- Job: one of six equal slats across the front of a laboratory chiller. Warm air leaves between them, and a person in front should not see straight in.
- Airflow: up to 300 m3/h through the five gaps between the slats.
- Mates with two upright steel cheeks, 1 mm thick, with faces 209 mm apart.
- Each cheek has a slot of 12.3 x 1.3 mm per slat. From the slat's lower front edge, the slot's centre lies 16 mm back and 41 mm up. Its long side rises to the rear at 55 degrees.
- The slats repeat every 50 mm in height. The cheeks reach 50 mm back.
- In front of the cheeks, the apron of each slat stands between the cabinet's two front posts, whose inner edges are 210 mm apart.
- Environment: dry room, wiped by hand; the front is visible.
- Protection: IP20, so a 12.5 mm ball must not pass between the slats.
- Quantity: 12,000 a year.

At 12,000 a year a blanking tool pays, so the louvre is blanked from 1 mm DC01 and bent. It is powder-coated once it has been welded into the front.

An upright apron 19 mm high forms the visible face. Above it the sheet leans back at 55 degrees, in line with the slots, and ends 49.4 mm up. The next louvre starts at 50 mm, so a level view finds a gap of only 0.6 mm. Air passes between the slope and the next louvre's lip, 11.2 mm apart at the narrowest. Five such gaps give 5 x 11.2 x 209 = 11,700 mm2, or about 7.1 m/s at full flow.

IP20 sets the length of the lip. With 6 mm the gap would be 12.9 mm, and a 12.5 mm ball would pass with 0.4 mm to spare. With 7 mm it would be 12.0 mm, too little in hand for the play in the slots: 0.3 mm over a 12 mm tab lets a louvre tilt before it is welded, and its lip, 38 mm below the tab's centre along the slope, swings out by 38 x 0.3 / 12 = 0.95 mm. The louvre below can also sit 0.15 mm back. The lip is therefore 8 mm, and even then the gap is 11.2 + 0.95 + 0.15 = 12.3 mm, which stops the ball.

The lower edge turns back 8 mm, which stiffens the long apron and hides the cut edge. A tab 12 mm long stands out 1 mm at each end and fills the cheek's thickness, ready to be welded from behind.

The model, in build123d:

```python
"""Louvre."""

from math import cos, radians, sin, tan
from build123d import *

Z = Vector(0, 0, 1)
SIDES = (-1, 1)
THIN = 1
POST = {-1: -119, 1: 91}                      # inner edges of the front posts
FRONT_GAP = 0.5
CHEEK = {s: POST[s] - s * FRONT_GAP for s in SIDES}
APRON = 19
SLOPE = 55
LOUVRE_RUN = 37
LIP, TAB, TAB_RUN = 8, 12, 27                 # the lip keeps out a 12.5 mm ball; a tab at each end sets a louvre in the cheeks
LOUVRE_W = CHEEK[1] - CHEEK[-1]
UP_SLOPE = Vector(0, cos(radians(SLOPE)), sin(radians(SLOPE)))


def bent_line(points, radii):
    """Straight runs with a tangent arc at each corner."""
    here = points[0]
    for a, corner, b, radius in zip(points, points[1:], points[2:], radii):
        before, after = (corner - a).normalized(), (b - corner).normalized()
        setback = radius * tan(radians(before.get_angle(after)) / 2)
        if (corner - before * setback - here).length > 1e-6:
            Line(here, corner - before * setback)
        here = corner + after * setback
        TangentArc(corner - before * setback, here, tangent=before)
    Line(here, points[-1])


def fold(plane, middle, start, end, t=THIN):
    """Folded sheet from the middle line of its section, between two stations along the axis normal to the plane."""
    points, axis = [Vector(p) for p in middle], Vector(*[abs(v) for v in plane.z_dir])
    ways = [(b - a).normalized() for a, b in zip(points, points[1:])]
    mitres = [Z.cross(a + b) * (t / 2 / (1 + a.dot(b))) for a, b in zip(ways[:1] + ways, ways + ways[-1:])]
    turns = [1 if a.cross(b).Z > 0 else -1 for a, b in zip(ways, ways[1:])]
    with BuildSketch(plane.offset(start * axis.dot(plane.z_dir))) as section:
        with BuildLine():
            for s in SIDES:
                bent_line([p + m * s for p, m in zip(points, mitres)], [t if turn == s else 2 * t for turn in turns])
            for i in (0, -1):
                Line(points[i] - mitres[i], points[i] + mitres[i])
        make_face()
    extrude(section.sketch, amount=end - start, dir=axis)


def front_section(run, z=0):
    """Middle line of a lip, its apron and the slope above it."""
    knee = Vector(0, THIN / 2, z + APRON - THIN / 2 * tan(radians(90 - SLOPE) / 2))
    return [(LIP, z + THIN / 2), (knee.Y, z + THIN / 2), (knee.Y, knee.Z), tuple(knee + UP_SLOPE * run)[1:]]


def tab_place(x, z=0):
    return Pos(x, *front_section(TAB_RUN, z)[-1]) * Rot(X=SLOPE)


with BuildPart() as louvre:
    fold(Plane.YZ, front_section(LOUVRE_RUN), -LOUVRE_W / 2, LOUVRE_W / 2)
    with Locations(tab_place(0)):
        Box(LOUVRE_W + 2 * THIN, TAB, THIN)

result = louvre.part
```
